Three joints of a robot arm use the same worm wheel, and each needs a lid that also carries one of the wheel shaft's two bearings. That makes 30 a year. Heights are from the wheel's middle plane.

The case has a 50 mm bore and ends at 21 mm, with M3 threads on a 56 mm circle at 45, 135, 195 and 345 degrees; the cap screws' heads are 5.5 mm. The bearing, a 6804 (20 × 32 × 7), lies from 11 to 18 mm and wants 0.15 mm of end play. Above it turn a circlip, 27 mm over its lugs, and the shaft's end at 21 mm with a magnet in it.

An angle sensor, 22 mm across and 3.5 mm thick, must face that magnet at 2 mm. Its lead is 1.6 mm thick. One joint leaves a space only 64 mm across and 33 mm high.

The bearing load reaches 1,100 N. Grease stays in, rain out.

The bearing has to be in line with its partner in the case, so the spigot that centres the cover and the seat for the bearing are turned in one chucking, from 6061 bar. The spigot is 49.96 mm across and 10 mm long. The seat inside it ends at 18.15 mm, which gives the end play. At 1,100 N the bearing presses on its seat with 1,100 / (32 × 7) = 4.9 MPa.

Above the seat a 29 mm recess clears the circlip and holds the sensor, glued under the crown at 23 to 26.5 mm, 2 mm from the magnet. The lead leaves through a 2 mm hole, which is potted. The recess alone would leave 3.5 mm of room all round the sensor, which has to sit within a few tenths of a millimetre of the magnet's axis. So the recess ends at 25 mm, and a 22.2 mm pocket, turned in the same chucking, goes on to 26.5 mm and centres the sensor to 0.1 mm.

Outside, the flange is 62 mm across and 3 mm thick. The crown is 49 mm across, so the screw heads fit round it, and ends at 29 mm. The whole cover therefore fits the tightest joint with 4 mm to spare above it.

With 150 degrees between two of its screws, a dry joint between flange and case would not keep rain out. So before the cover is screwed on, the flange's whole underside gets a thin film of liquid gasket, round the screw holes too. The screws are tightened while the film is wet, so that it squeezes out and leaves the bearing's end play as it is.

The part in CadQuery (millimetres):

```python
"""Case cover."""

import math
import cadquery as cq

CLEAR = {2.5: 2.9, 3: 3.4, 4: 4.5, 5: 5.5, 6: 6.6, 8: 9}
LEAD = 0.5  # lead-in chamfer
SLIP = 0.04
NIP, END_FLOAT = 0.01, 0.15  # a bearing's interference (k5, M7), and a shaft's play along its axis
CASE_R = 31
CASE_H = 21
CAVITY = 50
CASE_SEAT = 32 - NIP
COVER_R, COVER_ANGLES = 28, (45, 135, 195, 345)


def cover_screws(turn=0):
    return [
        (COVER_R * math.cos(math.radians(angle + turn)), COVER_R * math.sin(math.radians(angle + turn)))
        for angle in COVER_ANGLES
    ]


SPIGOT_R = CAVITY / 2 - SLIP / 2

# (radius, z)
CASE_COVER = [
    (CASE_SEAT / 2, 11 + LEAD),
    (CASE_SEAT / 2 + LEAD, 11),
    (SPIGOT_R - LEAD, 11),
    (SPIGOT_R, 11 + LEAD),
    (SPIGOT_R, CASE_H),
    (CASE_R, CASE_H),
    (CASE_R, CASE_H + 3 - LEAD),
    (CASE_R - LEAD, CASE_H + 3),
    (24.5, CASE_H + 3),
    (24.5, 29 - 1.5),
    (24.5 - 1.5, 29),
    (1, 29),
    (1, 26.5),
    (11.1, 26.5),
    (11.1, 25),
    (14.5, 25),
    (14.5, 18 + END_FLOAT),
    (CASE_SEAT / 2, 18 + END_FLOAT),
]  # a pocket centres the sensor, which is potted over its lead's hole


def make_case_cover():
    """Its flange is screwed down on a thin film of liquid gasket."""
    return (
        cq.Workplane("XZ")
        .polyline(CASE_COVER)
        .close()
        .revolve(360, (0, 0), (0, 1))
        .copyWorkplane(cq.Workplane("XY", origin=(0, 0, CASE_H + 3)))
        .pushPoints(cover_screws())
        .hole(CLEAR[3], 3)
    )


result = make_case_cover()
```
